- Holds a wheel gearmotor in the side wall of a robotic mower and seals its shaft.
- Datum: shaft axis, on the outer face of the wall's mounting pad.
- Pad: 86 x 56, radius 7, centred 5 above the axis, joined with a disc of radius 32.5. Its opening is 55 across, with a lead notch reaching 35.5 from the axis.
- Four M4 bolts at 36 to each side, 13 below and 23 above the axis, with bonded seal washers under their heads.
- Gasket on the pad: 1 mm rubber, outline 2 mm inside the pad's, cut out to a 3 mm band with four bolt pads, to be squeezed to 0.8.
- Gearbox, from inside: 42 across, pilot 25 x 2.5, four M4 on a 35 circle at 45 degrees, shaft 10. A film of flange sealant on its face shuts the screw holes.
- Shaft seal 10 x 22 x 7.
- The wheel starts 16.8 mm outside the pad.
- Loads: 6 N m about the shaft; 108 N across it, 36 mm outside the pad.
- Splashing water, mud. 20,000 a year.

One piece has to centre the gearbox, press a gasket and hold a seal, so I die-cast it in aluminium A380. Only the 22 mm seal seat is milled, since a drafted hole wouldn't hold the seal, and in the same setting the 13 mm shaft hole behind it, which is drawn without draft.

The plate is 5.5 mm thick and shares the pad's outline. A bed 0.8 mm deep takes the gasket; outside it a 1.6 mm rim lands on the pad, so the bolts can't crush the rubber further. A spigot, 54.7 mm across and 4 mm long, centres the flange in the opening.

The seal's tower rises 12.5 mm from the pad and stays inside the 16.8 mm before the wheel. Four 3 mm ribs brace it, set between the gearbox screws.

At 6 N m the gearbox screws see 6000 / (4 x 17.5) = 86 N each, and the outer bolts about 37 N.

CAD program (CadQuery, mm):

```python
"""Motor flange."""

import math
import cadquery as cq

AXLE_Z = 90
M4_CLEAR = 4.5
PAD_SIZE = (86, 56, 7)
PAD_Z = 95
PAD_R = 32.5
MOTOR_HOLE = 55
GASKET_INSET = 2
GASKET_SQUEEZED = 0.8
MOTOR_BOLTS = [(y, z) for y in (-36, 36) for z in (-13, 23)]  # about the axle
MOUNT_T, MOUNT_SPIGOT, MOUNT_TOWER = 5.5, 4, 12.5
SEAL_OD, SEAL_W = 22, 7  # DIN 3760 AS 10 x 22 x 7
GEARBOX_PCD = 35
GEARBOX_PILOT = 25
SHAFT_D = 10


def slope(degrees):
    return math.tan(math.radians(degrees))


def turned(profile):
    """A profile of (radius, z) revolved about an upright axis."""
    return cq.Workplane("XZ").polyline(profile).close().revolve(360, (0, 0, 0), (0, 1, 0))


def rib(start, end, root, tip, thickness):
    """An upright rib along +x from start to end, with draft from its root to its tip."""
    length, grow = end - start, (tip - root) * slope(0.55)
    return (
        cq.Workplane("XY", origin=((start + end) / 2, 0, root))
        .rect(length + 2 * grow, thickness + 2 * grow)
        .workplane(offset=tip - root)
        .rect(length, thickness)
        .loft(ruled=True)
    )


def motor_pad(thickness, inset=0, taper=0):
    """The outline that the motor flange and its seat share, about the axle."""
    outline = (
        cq.Sketch()
        .rect(PAD_SIZE[0] - 2 * inset, PAD_SIZE[1] - 2 * inset)
        .vertices()
        .fillet(PAD_SIZE[2] - inset)
    )
    plate = cq.Workplane("XY", origin=(0, PAD_Z - AXLE_Z, 0)).placeSketch(outline).extrude(thickness, taper=taper)
    disc = cq.Workplane("XY").circle(PAD_R - inset).extrude(thickness, taper=taper)
    return plate.union(disc)


spigot_r, seal_z = MOTOR_HOLE / 2 - 0.15, MOUNT_TOWER - SEAL_W - 0.3

flange = motor_pad(MOUNT_T, taper=1.5)

# bed for the gasket
bed = motor_pad(GASKET_SQUEEZED, GASKET_INSET - 0.4).cut(
    cq.Workplane("XY").workplane(offset=-1).circle(spigot_r).extrude(3)
)
flange = flange.cut(bed)

spigot = turned([
    (spigot_r - 3, 0),
    (spigot_r, 0),
    (spigot_r - 0.1, 0.6 - MOUNT_SPIGOT),
    (spigot_r - 0.7, -MOUNT_SPIGOT),
    (spigot_r - 2.8, -MOUNT_SPIGOT),
])
tower_r, tower_root = (SEAL_OD + 5) / 2, MOUNT_T - 1
tower = turned([
    (0, tower_root),
    (tower_r + (MOUNT_TOWER - tower_root) * slope(1.5), tower_root),
    (tower_r, MOUNT_TOWER),
    (0, MOUNT_TOWER),
])
flange = flange.union(spigot).union(tower)

one_rib = rib(SEAL_OD / 2 + 1, PAD_R - 2.5, MOUNT_T - 1, MOUNT_T + 4, 3)
for angle in (0, 90, 180, 270):
    flange = flange.union(one_rib.rotate((0, 0, 0), (0, 0, 1), angle))

# Pilot for the gearbox, way for its shaft, seat for the seal
flange = flange.cut(turned([
    (0, 0),
    (GEARBOX_PILOT / 2 + 0.15, 0),
    (GEARBOX_PILOT / 2 + 0.05, 2.7),
    (SHAFT_D / 2 + 1.5, 2.7),
    (SHAFT_D / 2 + 1.5, seal_z),
    (SEAL_OD / 2, seal_z),
    (SEAL_OD / 2, MOUNT_TOWER - 0.5),
    (SEAL_OD / 2 + 0.5, MOUNT_TOWER),
    (0, MOUNT_TOWER),
]))

pin = cq.Solid.makeCone(M4_CLEAR / 2, M4_CLEAR / 2 + MOUNT_T * slope(1.5), MOUNT_T)
motor_holes = cq.Workplane("XY").pushPoints(MOTOR_BOLTS).eachpoint(lambda loc: pin.moved(loc))
gearbox_holes = cq.Workplane("XY").polarArray(GEARBOX_PCD / 2, 45, 360, 4).eachpoint(lambda loc: pin.moved(loc))

result = flange.cut(motor_holes).cut(gearbox_holes)
```
